- Closes the hatch through which staff change a water canister at the back of a robot. It is white, in public view, and opened many times a day.
- Datum: the middle of the hatch, on the outer face of a 2 mm metal panel. The hatch is 164 wide x 168 high, with 8 mm corners.
- Two hinges on the left, 108 mm apart. Their pins stand 96 mm from the datum. Each leaf has two M4 holes, 22 mm apart and 22 mm from the pin, and its back lies 6 mm off the panel.
- Lock: quarter-turn, with an M22 neck 20 mm across its flats. Its cam closes 9 mm behind the door's outer face and reaches 34 mm from its axis.
- A hand may rest on the free edge with 30 N.
- Splashes. 20 a year.

The hinge leaves settle the thickness: their backs lie 6 mm off the panel, so a flat 6 mm plate fits with no packing. With the 2 mm panel that makes 8 mm, and the lock's cam closes at 9, so it turns freely with 1 mm of play.

I rout the door from white ABS sheet, coloured right through, so there is nothing to paint. A laser would scorch the white edges, and ABS gives off hydrogen cyanide as it burns. It is 180 x 184 mm and laps the hatch by 8 mm all round. The panel is thus its stop, and the gap stays hidden. The corners are rounded to 12 mm.

The lock's hole lies 22 mm inside the hatch's right edge, so the cam reaches 12 mm behind the panel. Its two flats, 20.2 mm apart, keep the lock from turning with the key.

Four 5 mm holes take melted-in M4 inserts for the hinge leaves. A hand's 30 N at the free edge, 186 mm from the pins, puts 52 N sideways on each hinge.

The model, in CadQuery:

```python
"""Service door."""

import cadquery as cq

INSERT_D = 5
PANEL_HOLE = 22.3
HOLE_FLATS = 20.2

CRADLE_W = 164
HATCH_W = CRADLE_W
HATCH_H = 168
DOOR_LAP = 8
DOOR_T = 6
LOCK_INSET, HINGE_OUT, HINGE_PITCH = 22, 14, 108  # lock and hinges, from the edges of their hatch
HINGE_LEAF = 22
HINGE_HOLES = 22


def double_d(x, y, depth):
    """Panel holes with two flats."""
    flats = cq.Workplane("XY").box(2 * PANEL_HOLE, HOLE_FLATS, depth, centered=(True, True, False))
    return cq.Workplane("XY").circle(PANEL_HOLE / 2).extrude(depth).intersect(flats).translate((x, y, 0))


width = HATCH_W
height = HATCH_H

leaf_x = HINGE_LEAF - width / 2 - HINGE_OUT
leaf_screws = [
    (leaf_x, hinge + screw)
    for hinge in (-HINGE_PITCH / 2, HINGE_PITCH / 2)
    for screw in (-HINGE_HOLES / 2, HINGE_HOLES / 2)
]

door = (
    cq.Workplane("XY")
    .box(width + 2 * DOOR_LAP, height + 2 * DOOR_LAP, DOOR_T, centered=(True, True, False))
    .edges("|Z")
    .fillet(12)
    .cut(double_d(width / 2 - LOCK_INSET, 0, DOOR_T))
)
screw_holes = cq.Workplane("XY").pushPoints(leaf_screws).circle(INSERT_D / 2).extrude(DOOR_T)

result = door.cut(screw_holes)
```
